A gear is wanted to turn the neck of a robot's screen, 60 a year, driven by a steel pinion of 17 teeth, module 0.8 and 20° pressure angle, whose teeth are 5 mm wide and whose axis is 24.8 mm away. It sits on a 24.96 mm shaft with a milled flat 10 mm above the gear's lower face, and its upper end, 17 mm above that face, meets a ball bearing whose inner ring is 28.8 mm outside and whose outer ring must not be touched. The room round it is 44 mm across. It passes 1.5 N m, 2.5 N m at peak, in slow half turns, indoors and with little grease. A visitor's sideways push on the screen can try to force it round with 11 N m.

The centre distance settles the teeth: 2 × 24.8 / 0.8 − 17 = 45. The tip diameter is 37.6 mm, which leaves 3.2 mm a side in the room.

Brass would run well on steel with little grease, and cut easily. At the peak the teeth carry 2.5 N m / 18 mm = 139 N. Over a 5 mm face that is roughly 87 MPa at the root, which brass stands; the forced 11 N m makes it 380 MPa, and free-cutting brass yields at about 150 to 300, so brass teeth would bend. The gear is therefore of steel 42CrMo4, quenched and tempered, which yields above 650 MPa. The pinion's teeth see about 500 MPa, so its designer is asked for the same steel. Bare steel on steel scuffs with little grease, so the gear is gas-nitrided, about 0.1 mm deep, after its teeth are cut, and the same is asked for the pinion. The gear's bore and screw thread are masked meanwhile, so that the bore keeps its size and the thread doesn't turn brittle. The forced turn still needs a test, and so does the wear with little grease.

The blank is turned, then hobbed. Above the teeth the hub is 33 mm across, just under the 34 mm root circle, so the hob can run out over it. The hub leaves 4 mm of metal for an M4 set screw at 10 mm height, which bears on the shaft's flat.

The last 2 mm narrow to 28.5 mm, to touch only the bearing's inner ring. The bore is 25 mm, a close sliding fit.

CAD program (build123d, mm):

```python
"""Pan gear, of steel 42CrMo4, quenched and tempered, and gas-nitrided after hobbing."""

import math
from build123d import *

CHEEK_TOP = 1176
GEAR_ROOM = (44, 19)
MOTOR_PLATE_T = 3
HOUSING_Z = CHEEK_TOP + MOTOR_PLATE_T
BEARING = (25, 37, 7)  # 6805: bore, outside diameter, width
MODULE = 0.8
GEAR_TEETH = 45
BACKLASH = 0.06
GEAR_W = 5
GEAR_Z = 1181
GEAR_HUB = 33
GEAR_SCREW_Z = 1191
SHAFT_SHOULDER = 28.5


def cos(a):
    return math.cos(math.radians(a))


def tan(a):
    return math.tan(math.radians(a))


def rod(d, z0, z1, at=(0, 0)):
    return Solid.make_cylinder(d / 2, z1 - z0, Plane((*at, z0)))


def teeth(count):
    """An involute spur gear of 20 degrees, with a tooth on +x."""
    pitch = MODULE * count / 2
    base, root, tip = pitch * cos(20), pitch - 1.25 * MODULE, pitch + MODULE

    def flank_at(r, middle, side):
        lean = math.acos(min(base / r, 1))
        half = (math.pi * MODULE / 2 - BACKLASH) / 2 / pitch + tan(20) - math.radians(20) - math.tan(lean) + lean
        return (r * math.cos(middle + side * half), r * math.sin(middle + side * half))

    radii = [max(base, root) + (tip - max(base, root)) * k / 4 for k in range(5)]
    with BuildSketch() as wheel:
        with BuildLine():
            for k in range(count):
                middle = 2 * math.pi * k / count
                for side in (-1, 1):
                    Spline([flank_at(r, middle, side) for r in radii])
                    if base > root:
                        Line(flank_at(root, middle, side), flank_at(base, middle, side))
                RadiusArc(flank_at(tip, middle, -1), flank_at(tip, middle, 1), -tip)
                RadiusArc(flank_at(root, middle, 1), flank_at(root, middle + 2 * math.pi / count, -1), -root)
        make_face()
    return wheel.sketch


GEAR_H = HOUSING_Z + GEAR_ROOM[1] - GEAR_Z

with BuildPart() as gear:
    extrude(teeth(GEAR_TEETH), amount=GEAR_W)
    add([rod(GEAR_HUB, GEAR_W, GEAR_H - 2), rod(SHAFT_SHOULDER, GEAR_H - 2, GEAR_H)])
    add(rod(BEARING[0], 0, GEAR_H), mode=Mode.SUBTRACT)
    add(Solid.make_cylinder(2, GEAR_HUB, Plane((0, 0, GEAR_SCREW_Z - GEAR_Z), z_dir=(-1, 0, 0))), mode=Mode.SUBTRACT)

result = gear.part
```
